This part drives a mower's blade spindle from a 17 x 11 mm V-belt (section B), at the same 3,600 rpm as the engine's pulley of 130 mm pitch diameter; if one rotor jams, it may see the engine's full 53 N m. Measured up from the top face of the upper bearing, the belt's middle is at 21 mm, the 25 mm shaft with its 8 x 7 x 20 mm key ends at 33 mm, and a 50 mm washer clamps the part from above on to the bearing's inner ring, 33.6 mm across. The 66 mm housing round the bearing rises to 7 mm, and its circlip leaves an opening of 41.6 mm. Yearly need: 600.

Equal speeds fix the pitch diameter at 130 mm. The part also has to press on the bearing's inner ring, which lies down inside the housing. So I turn it in one piece with a 36 mm nose below the rim; it passes the circlip with 2.8 mm to spare. The nose's end is chamfered to 33.5 mm, so that it touches the inner ring only. The rim is 24 mm wide and stays 2 mm above the housing.

On top, the part ends 1 mm beyond the shaft, so the washer clamps the pulley and doesn't bottom on the shaft. The groove has 34 degree flanks and is 15 mm deep, which leaves room under the belt.

C45 suits the key: 53 N m at 12.5 mm is 4,240 N on 12 x 3 mm of flank, or 118 MPa. It is turned from bar, and the keyway is broached.

The part in CadQuery (millimetres):

```python
"""Spindle pulley."""

import math
import cadquery as cq

LEAD_IN = 0.8
BEARINGS = {"6204": (20, 28.6, 47, 14), "6205": (25, 33.6, 52, 15)}  # ISO 15: bore, inner ring, outside, width
END_WASHER_D = 50
SPINDLE_KEY = (8, 7, 20)
HIGH_BEARING_Z = 197
SPINDLE_TOP = 245
B_BELT = (16.6, 11, 4.2)
FLANK = math.tan(math.radians(34 / 2))  # ISO 4183: section B up to 190, section A up to 118
BLADE_BELT_Z, BLADE_PULLEY_D, B_RIM, B_DEPTH = 233, 130, 24, 15
PULLEY_NOSE_D, PULLEY_NOSE_FACE_D = 36, 33.5


def keyway_top(bore, key):
    """Distance from the axis to the floor of a hub's keyway."""
    return bore / 2 + key[1] - key_depth(key) + 0.3


def key_depth(key):
    return {8: 5, 7: 4, 6: 3.5, 6.35: 3.6}[key[1]]


def hub_keyway(bore, key):
    return cq.Workplane("XY").box(keyway_top(bore, key), key[0], 400, centered=(False, True, True))


def bush_bore(low, high, d):
    """Corners of a bore with a lead-in at each end, from the top down."""
    return [(d / 2 + LEAD_IN, high), (d / 2, high - LEAD_IN), (d / 2, low + LEAD_IN), (d / 2 + LEAD_IN, low)]


SPINDLE_D, _, _, SPINDLE_BEARING_W = BEARINGS["6205"]


def vee(pitch_d, belt, depth):
    """Corners of a V-groove, from its lower lip to its upper one."""
    rim, floor = pitch_d / 2 + belt[2], belt[0] / 2 - depth * FLANK
    return [(rim, -belt[0] / 2), (rim - depth, -floor), (rim - depth, floor), (rim, belt[0] / 2)]


def pulley(pitch_d, belt, width, depth, bore, key, hub_d, hub, relief=0):
    """A solid V-pulley; origin in the middle of its groove."""
    rim, half, (low, high) = pitch_d / 2 + belt[2], width / 2, hub
    points = [
        (hub_d / 2 - relief, low),
        (hub_d / 2, low + relief),
        (hub_d / 2, -half),
        (rim - 0.5, -half),
        (rim, 0.5 - half),
        *vee(pitch_d, belt, depth),
        (rim, half - 0.5),
        (rim - 0.5, half),
        (END_WASHER_D / 2, half),
        (END_WASHER_D / 2, high),
        *bush_bore(low, high, bore),
    ]
    return (
        cq.Workplane("XZ")
        .polyline(points)
        .close()
        .revolve(360, (0, 0), (0, 1))
        .cut(hub_keyway(bore, key))
    )


SPINDLE_PULLEY = (BLADE_PULLEY_D, B_BELT, B_RIM, B_DEPTH, SPINDLE_D, SPINDLE_KEY, PULLEY_NOSE_D, (HIGH_BEARING_Z + SPINDLE_BEARING_W - BLADE_BELT_Z, SPINDLE_TOP + 1 - BLADE_BELT_Z))

result = pulley(*SPINDLE_PULLEY, relief=(PULLEY_NOSE_D - PULLEY_NOSE_FACE_D) / 2)
```
